Needed: the turning post of a hand clamp that presses a sieve's deck flange down on its gaskets. 450 are made a year. Heights are from the underside of the bracket in which the post turns.

- The bracket has a 12 mm bore up to 15 mm, then a 20 mm pocket up to its top at 40 mm.
- A spring in the pocket, 18 mm outside, stands from 15 to 34 mm and pushes the post up.
- A 5 mm thick lever is welded on at the top. Its underside is at 61.1 mm and its hole is 12 mm.
- Below the bracket, an M10 knurled nut 23 mm high and an 8.4 mm lock nut take the pull. They must be able to draw the post down by 5 mm.
- The pull is 450 N, acting 25 mm to one side.
- Three posts, at 315 mm radius, also centre a pan of 299.5 mm radius, and guide the deck flange of the same radius as it is lowered.
- Wet with paint and water.

Stainless 304 suits the wet place and the welded lever, and every feature is round, so the post is turned in one piece.

From below, an M10 thread starts 44 mm under the bracket, enough for both nuts and the take-up. It runs 8 mm up into the bore, so the nut can draw the post down by 5 mm without running out of thread. An 11.9 mm shank turns in the bore. Above the spring a 19.9 mm neck fills the pocket and steadies the post against the offset pull.

That pull bends the shank by at most 450 × 25 = 11,250 N mm, or 68 MPa on its 11.9 mm section.

Above the bracket the post widens to a 29 mm collar. It comes within 1 mm of the pan's edge, so three of them centre it. A 4.5 mm cone on the collar's top leads the deck in. An 11.9 mm spigot, 5 mm high, enters the lever for welding.

The part in FreeCAD (millimetres):

```python
"""Clamp stem."""

import FreeCAD as App
import Part
from FreeCAD import Vector

ring_z = 695
ring_h = 40
ring_top = ring_z + ring_h
sheet_t = 1.5
deck_flange_t = 6
gasket_fitted = 2.8
mesh_ring_t = 6
mesh_t = 2
mesh_ring_z = ring_top + sheet_t + gasket_fitted
mesh_z = mesh_ring_z + mesh_ring_t
deck_flange_z = mesh_z + mesh_t + gasket_fitted
deck_z = deck_flange_z + deck_flange_t
stem_d, stem_play, stem_thread_d, stem_tail, take_up = 12, 0.1, 10, 44, 5  # the knurled nut can draw the post down by take_up as the gaskets settle
stem_collar_d, neck_d, pocket_z = 29, 20, 15  # the three collars centre the pan, and their cones lead the deck in
spring_l = 19
lever_t = 5
handle_w = 20


def stem_steps():
    """Diameter and upper end of each step, from the threaded tail upward; z = 0 is the bracket's underside."""
    return [(stem_thread_d, take_up + 3), (stem_d - stem_play, pocket_z + spring_l), (neck_d - stem_play, ring_h + take_up), (stem_collar_d, deck_z - ring_z),
            (stem_d - stem_play, deck_z - ring_z + lever_t)]


steps = []
low = -stem_tail
for d, high in stem_steps():
    steps.append(Part.makeCylinder(d / 2, high - low, Vector(0, 0, low)))
    low = high
part = steps[0].multiFuse(steps[1:]).removeSplitter()

circles = [e for e in part.Edges if isinstance(e.Curve, Part.Circle)]
tail_end = min(circles, key=lambda e: e.Curve.Center.z)
part = part.makeChamfer(1, [tail_end])

circles = [e for e in part.Edges if isinstance(e.Curve, Part.Circle)]
collar_top = max(circles, key=lambda e: (round(e.Curve.Radius, 3), e.Curve.Center.z))
part = part.makeChamfer((stem_collar_d - handle_w) / 2, [collar_top])

result = part
Part.show(result)
```
